- Covers the upper part of a drone's hanging spray stalk, where the operator grips it, against knocks and wear.
- The stalk is an anodised aluminium tube, 20 mm outside with a 1.5 mm wall; a 5 mm cable runs inside, 4 mm off the middle, in one of a drone's two stalks toward the securing hole.
- Datum: the underside of the holder that clamps the stalk. The sleeve starts there.
- The stalk has a 3.2 mm hole in one wall, 62 mm below the datum, for securing the sleeve.
- The atomizer's cap begins 180 mm below the datum.
- It slides on from below before the atomizer is fitted, and must not turn or drop in use.
- Spray, chemicals, daily rinsing. 1,000 a year.

A length of stock tube is all this needs: 24 mm outside, 2 mm wall, in 6061-T6, sawn, bored out, tumbled and anodised. Its own 20 mm bore would not pass the stalk. Bored to 20.2 mm, which leaves a 1.9 mm wall, it slides over the stalk by hand with 0.1 mm all round.

It is 68 mm long. That reaches from the holder to 6 mm past the securing hole, enough metal below a 3 mm thread.

One M3 screw, tapped straight into the wall, enters the stalk's hole and stops the sleeve turning or dropping. The wall gives it almost four threads, which is enough because the screw is loaded sideways, by the sleeve and the hand that grips it. A pull of 200 N presses on the stalk's wall with 200 / (3 x 1.5) = 44 MPa, less than a fifth of the yield strength of 6061-T6. Medium threadlocker keeps the screw from shaking out. A 4 mm screw reaches only about 0.5 mm into the stalk's bore, so it stays 1.5 mm clear of the cable even where that runs toward it.

The part in FreeCAD (millimetres):

```python
"""Stalk sleeve."""

import FreeCAD as App
import Part
from FreeCAD import Vector

COLLAR_D, COLLAR_WALL, COLLAR_LENGTH = 24, 1.9, 68

COLLAR_HOLE = Vector(-COLLAR_D / 2, 0, 6 - COLLAR_LENGTH)
COLLAR_HOLE_D = 3  # tap (through)

base = Vector(0, 0, -COLLAR_LENGTH)
part = Part.makeCylinder(COLLAR_D / 2, COLLAR_LENGTH, base)
part = part.cut(Part.makeCylinder(COLLAR_D / 2 - COLLAR_WALL, COLLAR_LENGTH, base))

# Cuts the hole along +x, with its drill's point
r = COLLAR_HOLE_D / 2
points = [(-1, 0), (-1, r), (COLLAR_WALL, r), (COLLAR_WALL + 0.6 * r, 0), (-1, 0)]
profile = Part.Face(Part.makePolygon([COLLAR_HOLE + Vector(x, 0, z) for x, z in points]))
part = part.cut(profile.revolve(COLLAR_HOLE, Vector(1, 0, 0), 360))

result = part
Part.show(result)
```
